Spray that runs under a robot's foot must not reach the wiring room inside it, which a flat cover closes from below. This part seals that joint. The foot has a rebate for it, concentric with the foot's axis, from radius 76 to 79 mm and 1.35 mm deep from the face that the cover seats on. The rebate is open toward the room on its inner side. Six M3 screws on a radius of 82.5 mm pull the cover up until it meets that face. The joint is static, is opened only for service, and must reach IP65 between 0 and 50 °C. The yearly need is 1,500.

Six small screws, 82.5 mm apart, can't squeeze a hard gasket evenly, so the seal must be soft. I take closed-cell EPDM foam, which doesn't soak up water, with an adhesive back that holds it in the rebate, which faces down, while the cover is off.

The ring fills the rebate, from radius 76 to 79 mm. It is 2 mm thick and stands 0.65 mm proud, so the cover squeezes it by about a third. The cover then stops on metal, and the squeeze doesn't depend on how hard the screws are tightened. Since the seal lies inside the screw circle, it needs no holes and the screws need no seals of their own.

A flat ring of one thickness is cut from sheet with a steel-rule die in one stroke.

CAD program (CadQuery, mm):

```python
"""Floor gasket. It lies in a rebate inside the screws, so that the plate seats on metal"""

import cadquery as cq

LEDGE = 3
GASKET = 2
FOOT_ROOM_R = 76

gasket = (
    cq.Workplane("XY")
    .circle(FOOT_ROOM_R + LEDGE)
    .circle(FOOT_ROOM_R)
    .extrude(GASKET)
)

result = gasket
```
